- Gives shape to one trouser leg of a dummy worker that stands outdoors.
- Datum: the boot's insole, on the axis of the steel leg tube; z up. The shell rests on the insole.
- Leg tube: 32 mm across, runs right through. The shell is slid down over it from above, inside the trousers.
- Boot shaft: at least 78 mm across inside.
- Trouser leg, inside: 84 mm across at z = 242, 128 mm at z = 400, 175 mm at z = 850. The other leg's axis is 180 mm away.
- A foam slab that fills the hips lies on top, at z = 852.
- Load: cloth and foam, a few newtons, and knocks in transport.
- Rain, frost and sun through the cloth. 800 a year.

This is a large, hollow, closed shape that carries almost nothing, which suits rotational moulding: a simple mould makes it in one piece, and 800 a year don't pay for an injection tool. HDPE moulds well this way and takes knocks in frost. The wall is 3 mm, which makes about 0.72 kg.

The shape is round about the tube, so it can't go in the wrong way and serves either leg. It starts at 28 mm radius, slim enough for the boot, and is still only 30 mm at the trouser cuff. Then it widens through knee and thigh to 72 mm at the hip. Two shells keep 36 mm between them there.

Soft changes of slope, with a 25 mm radius at the top edge and 8 mm at the foot, let it slide through the trousers without catching. Both ends are closed for strength and opened with 33 mm holes, which keep it centred on the tube.

CAD program (CadQuery, mm):

```python
"""Leg shell. Heights count from the ground, on the leg tube's axis: the boot's insole lies at z = 318."""

import cadquery as cq

LEG_D = 32
WAIST_Z = 1320
ROTO = 3
LEG = ((28, 318), (30, 560), (42, 660), (44, 790), (68, 1010), (72, 1100), (72, 1170))  # radius and height
ANKLE_R, HIP_R = 8, 25


def leg_body(wall=0):
    """The leg, or with wall the room in it."""
    low, high = LEG[0][1] + wall, LEG[-1][1] - wall
    corners = [(r - wall, min(max(z, low), high)) for r, z in LEG]
    s = cq.Sketch().polygon([(0, low), *corners, (0, high), (0, low)])
    for (r, z), radius in zip(corners, (ANKLE_R, 300, 300, 300, 300, 300, HIP_R)):
        s = s.reset().vertices(cq.selectors.NearestToPointSelector((r, z, 0))).fillet(radius - wall)
    return cq.Workplane("XZ").placeSketch(s.reset()).revolve(360, (0, 0, 0), (0, 1, 0))


# Fills the trouser leg from the boot's insole to the hip
result = (
    leg_body()
    .cut(leg_body(ROTO))
    .cut(cq.Workplane("XY").circle((LEG_D + 1) / 2).extrude(WAIST_Z))
)
```
